- Closes the top of a furnace's electrical cabinet and lets a fan blow the warm air out. Fingers must not reach the blades.
- Datum: the cabinet's centre line and the back of its front top rail.
- Frame: side rails 250 to 310 mm left and right, tops level. M5 slot nuts lie at ±265 mm, 40 and 240 mm back. The rear top rail begins 280 mm back. Capped posts stand 3 mm proud at the four corners, before 0 and beyond 280 mm.
- Drive plate: stands up through the roof, 76 mm wide on the centre line, from 29 to 153 mm back. The cross rail that carries it runs from side rail to side rail, 93 to 153 mm back, its top level with theirs.
- Fan: 92 mm square, 90 g, hung underneath; centre 140 mm left, 215 mm back; M4 holes at 82.5 mm pitch.
- Cable grommets for 16 mm holes: 148 mm left, 40 back; 20 mm right, 185 back.
- No load but the fan. 40 a year, without press tools.

A cover that carries only a 90 g fan can be thin: 1.2 mm 5052-H32, cut by laser, bent and powder coated. Every opening is cut in the flat, so no press tool is needed.

The sheet rests on both side rails, 616 mm wide. Its front and rear edges are folded down 15 mm, which stiffens them over the 500 mm between those rails. The folds are 494 mm long, so they drop in between the side rails, and they stand 1 mm clear of the front and rear rails. That also keeps the sheet between the raised post caps.

The drive plate gets an opening of 78 × 126 mm, 1 mm larger all round, so roof and drive don't need to line up exactly.

The fan's grille is cut from the sheet itself: nine slots, 68 × 5 mm, with 3 mm webs. They are too narrow for a finger, yet leave about 3,000 mm² of opening.

The powder coat insulates the sheet from its screws and rails, and the cabinet below holds 230 V. Without an earth point of its own, the roof could become live from a loose wire and stay so. A 4 mm hole, 200 mm right and 215 mm back, therefore takes a pressed-in M4 earth stud. On the inside the coat is masked round it, 15 mm across, so that the wire's toothed washer sits on bare metal. The designer of the cabinet's wiring is asked for a 4 mm² earth wire from this stud to the earth bar.

The part in FreeCAD (millimetres):

```python
"""Roof. x = 0 is the cabinet's centre line, y = 160 the back of its front top rail, and z = 0 the top of the rails, on which the sheet lies."""

import FreeCAD as App
import Part
from FreeCAD import Vector
import math

SIDES = (-1, 1)
CLEAR = {3: 3.4, 4: 4.5, 5: 5.5, 6: 6.6, 8: 9}
PROFILE = 60
SLOT = 15
HALF = PROFILE / 2
SPAN = 500
BASE_Y = -80
BASE_L = 580
INNER_X = SPAN / 2
POST_X, OUTER_X = INNER_X + HALF, INNER_X + PROFILE
REAR_Y = BASE_Y + BASE_L
POST_Y, REAR_POST_Y = 130, REAR_Y - HALF
WALL_Y = 185  # back of the cabinet's front wall
SIDE_Y = (POST_Y + HALF, REAR_POST_Y - HALF)
SKIN_T = 1.2
SKIN_FLANGE = 15
GROMMET_HOLE = 16
STUD_HOLE = 4
SKIN_Y = (SIDE_Y[0] + 1, SIDE_Y[1] - 1)
SKIN_SCREW_Y = (200, 400)
ROOF_HOLES = [(-148, 200), (20, 345)]
ROOF_EARTH = (200, 375)  # pressed-in M4 stud; the coat is masked round it on the inside
FAN_AT = (-140, 375)
FAN_PITCH = 82.5
FAN_VENT = (68, 5, 8, 9)
FAN_HOLES = [(a * FAN_PITCH / 2, b * FAN_PITCH / 2) for a in SIDES for b in SIDES]
BED_FLOOR = 22
BED_BACK = 30
LIFT_Y = WALL_Y + PROFILE - BED_FLOOR
LIFT_RAIL_Y = LIFT_Y + BED_BACK + HALF  # middle of the cross rail that carries the drive plate
MOTOR_PLATE_W = 76
MOTOR_PLATE_FRONT = -34


def across(size, middle=0):
    return middle - size / 2, middle + size / 2


def spaced(pitch, count, middle=0):
    return [middle + pitch * (k - (count - 1) / 2) for k in range(count)]


def outline(corners):
    """A closed face with square corners, given as points and corner radii."""
    runs, arcs = [], []
    for i, (p, radius) in enumerate(corners):
        before = (corners[i - 1][0] - p).normalize()
        after = (corners[(i + 1) % len(corners)][0] - p).normalize()
        start, end = p + before * radius, p + after * radius
        runs.append((start, end))
        middle = p + (before + after) * (radius * (1 - math.sqrt(0.5)))
        arcs.append(Part.Arc(start, middle, end).toShape() if radius else None)
    edges = []
    for i, (start, end) in enumerate(runs):
        edges.append(Part.LineSegment(runs[i - 1][1], start).toShape())
        if arcs[i]:
            edges.append(arcs[i])
    return Part.Face(Part.Wire(edges))


def block(xs, ys, zs, r):
    """A box between limits, with the edges along z rounded."""
    corners = [(xs[0], ys[0]), (xs[1], ys[0]), (xs[1], ys[1]), (xs[0], ys[1])]
    face = outline([(Vector(x, y, zs[0]), r) for x, y in corners])
    return face.extrude(Vector(0, 0, zs[1] - zs[0]))


def holes(d, depth, mouths):
    return [Part.makeCylinder(d / 2, depth, Vector(x, y, 0)) for x, y in mouths]


def slot(length, width, x, y, t):
    """A round-ended slot along x."""
    r = width / 2
    u = length / 2 - r
    a, b = Vector(x - u, y - r, 0), Vector(x + u, y - r, 0)
    c, d = Vector(x + u, y + r, 0), Vector(x - u, y + r, 0)
    wire = Part.Wire([
        Part.LineSegment(a, b).toShape(),
        Part.Arc(b, Vector(x + u + r, y, 0), c).toShape(),
        Part.LineSegment(c, d).toShape(),
        Part.Arc(d, Vector(x - u - r, y, 0), a).toShape(),
    ])
    return Part.Face(wire).extrude(Vector(0, 0, t))


def vents(size, middle, t):
    """A row of air slots, too narrow for a finger."""
    length, width, pitch, count = size
    x, y = middle
    return [slot(length, width, x, v, t) for v in spaced(pitch, count, y)]


def folded(front, back, t, flange, span):
    """Sheet folded square along both edges at an inside radius of one thickness."""
    low, high = span
    points = [
        (back, -flange, 0), (back, t, 2 * t), (front, t, 2 * t), (front, -flange, 0),
        (front + t, -flange, 0), (front + t, 0, t), (back - t, 0, t), (back - t, -flange, 0),
    ]
    face = outline([(Vector(low, y, z), r) for y, z, r in points])
    return face.extrude(Vector(high - low, 0, 0))


def fan_opening(middle, t):
    x, y = middle
    return vents(FAN_VENT, middle, t) + holes(CLEAR[4], t, [(x + u, y + v) for u, v in FAN_HOLES])


def make_roof():
    front, back = SKIN_Y
    width = 2 * OUTER_X - 4
    sheet = Part.makeBox(width, back - front - 4 * SKIN_T, SKIN_T, Vector(-width / 2, front + 2 * SKIN_T, 0))
    piece = sheet.fuse(folded(front, back, SKIN_T, SKIN_FLANGE, across(SPAN - 6))).removeSplitter()
    cuts = [block(across(MOTOR_PLATE_W + 2), (LIFT_Y + MOTOR_PLATE_FRONT - 1, LIFT_RAIL_Y + HALF + 1), (0, SKIN_T), 2)]
    cuts += holes(CLEAR[5], SKIN_T, [(s * (POST_X - SLOT), y) for s in SIDES for y in SKIN_SCREW_Y])
    cuts += holes(GROMMET_HOLE, SKIN_T, ROOF_HOLES)
    cuts += holes(STUD_HOLE, SKIN_T, [ROOF_EARTH])
    cuts += fan_opening(FAN_AT, SKIN_T)
    return piece.cut(cuts)


result = make_roof()
Part.show(result)
```
